- Steadies the free end of a thin cable tube inside a robot joint, so that the magnet ring on the tube runs true to its sensor.
- Heights are from the sensor carrier's foot.
- Carrier: glass-filled plastic with a hole of Ø22 mm, from 5.5 to 7.5 mm. The bush stays in it.
- Tube: stainless steel, Ø18 mm. It turns in the bush at up to 30 rpm, back and forth.
- One magnet ring turns with the motor below and ends at 4.5 mm; another turns with the tube above and starts at 8.5 mm. The bush may touch neither.
- Load: only the light side force of tube and ring.
- Closed, dry housing; no greasing for life.
- 300 a year.

A slow steel tube with hardly any load, and no grease, suits acetal. It slides dry, and it is turned from bar in one clamping.

The tube needs 0.04 mm of play all round: free to turn, but close enough for the sensor. The body is Ø22.08 mm and presses into the 22 mm hole with 0.08 mm of interference, which the plastic takes without cracking the carrier. But the carrier is much stiffer than the bush's 2 mm wall, so pressing in closes the bore by about 0.07 mm. A bore turned to 18.08 mm would shrink to about 18.01 mm, and the tube could bind. So the bore is turned to 18.15 mm, which leaves 18.08 mm in the carrier.

The room between the magnet rings is only 4 mm high. The body starts at 5 mm, 0.5 mm above the lower ring. A flange, Ø26 mm and 0.8 mm thick, stops on the carrier's upper face and sets the depth. It ends at 8.3 mm, 0.2 mm under the upper ring. That gap is small, so the ring's height is set with a feeler gauge when it is bonded on.

The model, in build123d:

```python
"""Tube bush 25. Carries the cable tube's far end in the encoder head, and so keeps the output ring true to its reader."""

from types import SimpleNamespace as Sizes
from build123d import *

LARGE = Sizes(
    name="25", d=124, length=135, cap=17, cap_edge=8, room=114, branch_z=70, blend=4,  # housing and cap
    socket_d=118, socket_x=78, band=13, band_bore=112, spigot_d=96, spigot=16, screw=4, screws=8, radial_length=20, pin=6, pin_length=14, pin_hole=10.5, pins=(0, 135, 225),  # socket for the next output flange
    seal_d=114, lip_d=100, seal=6, hub_d=92, dish_d=60,  # lip seal and output flange
    spline_d=85, spline_z=8, spline=10, cup_d=63, cam=12, output_circle=(75, 8, 0), output_length=25,  # circular spline and wave generator
    gear_d=110, race_d=88, race=20, hat=4, fixed_circle=(102, 8, 22.5), fixed_length=45,  # crossed roller bearing and flexspline
    plate=6, rim=5, wall=11, can_d=91, stator_d=85, gap_d=51, stator=28, rotor_bore=30,  # motor
    bearing="6805", journal=25, bearing_d=37, bearing_w=7, shoulder=28, tail=24, flat=11, shaft_bore=19,  # rotor shaft
    brake_d=75, brake=16, brake_circle=66, brake_length=16, tube_d=18, tube_bore=15, tube_z=-1, posts=18, pillars=14, cap_screw=12,
    is_cup=False, ratio=100, rated=87, peak=150,  # N m at the output
)
SMALL = Sizes(
    name="14", d=88, length=106, cap=11, cap_edge=6, room=80, branch_z=60, blend=3,
    socket_d=82, socket_x=63, band=10, band_bore=77, spigot_d=66, spigot=12, screw=3, screws=6, radial_length=12, pin=4, pin_length=12, pin_hole=11, pins=(0, 120, 180, 240),
    seal_d=78, lip_d=70, seal=5, hub_d=56, dish_d=32,
    spline_d=50, spline_z=7, spline=6, cup_d=36, cam=8, output_circle=(44, 6, 0), output_length=16,
    gear_d=70, race_d=53, race=13, hat=3, fixed_circle=(64, 6, 30), fixed_length=30,
    plate=4, rim=4, wall=8, can_d=55, stator_d=50, gap_d=30, stator=18, rotor_bore=18,
    bearing="6802", journal=15, bearing_d=24, bearing_w=5, shoulder=17, tail=14, flat=6.4, shaft_bore=11,
    brake_d=55, brake=13, brake_circle=42, brake_length=12, tube_d=10, tube_bore=8, tube_z=-1, posts=18, pillars=12, cap_screw=8,
    is_cup=False, ratio=100, rated=10, peak=28,
)
for j in (LARGE, SMALL):
    j.kin, j.shares = j, ()  # the joint that it takes pieces from, and which
    j.wall_circle = j.fixed_circle  # threads in the housing's inner wall


for j in (LARGE, SMALL):
    j.race_z = j.seal + j.clip if j.is_cup else j.spline_z + j.spline + 2  # outer ring of the crossed roller bearing
    j.step_z = j.race_z + j.race if j.is_cup else j.seal  # where the housing's bore narrows to the gear's seat
    j.plate_z = j.spline_z + j.spline if j.is_cup else j.race_z + j.race + j.hat  # bearing plate
    j.can_z = j.plate_z + j.plate  # flange of the motor can
    j.wall_z = j.can_z + j.rim  # the housing's inner wall
    j.stator_z = j.can_z + 4
    j.rear_z = j.stator_z + j.stator + 3  # rear bearing
    j.brake_z = j.rear_z + j.bearing_w + 3
    j.encoder_z = j.brake_z + j.brake
    j.board_z = j.encoder_z + 2 + j.posts
    j.cap_z = j.board_z + 1.6 + j.pillars  # inside of the cap's crown
    j.head_z = j.boss_z + j.boss if j.is_cup else j.spline_z + j.spline + 1.5 * j.screw + 1 - j.output_length  # seat of the output screws
    j.top = j.length + 1 + j.cap


def outline(points):
    """A face through points (u, v). A third value rounds that corner, or chamfers it if it is negative."""
    with BuildSketch() as sketch:
        Polygon(*[p[:2] for p in points], align=None)
        for u, v, *edge in points:
            if edge and edge[0]:
                corner = sketch.vertices().sort_by_distance((u, v, 0))[0]
                fillet(corner, edge[0]) if edge[0] > 0 else chamfer(corner, -edge[0])
    return sketch.sketch


def turned(points, at=Pos(), mode=Mode.ADD):
    """Revolves an outline (radius, z) about the z axis of a place."""
    revolve(at * (Plane.XZ * outline(points)), Axis(at), mode=mode)


j = LARGE

r = j.tube_d / 2 + 0.075  # pressing in closes it by 0.035, which leaves 0.04 of play
with BuildPart() as bush:
    turned([(r, 5, -0.3), (11.04, 5, -0.3), (11.04, 7.5), (13, 7.5), (13, 8.3), (r, 8.3)])

result = bush.part
```
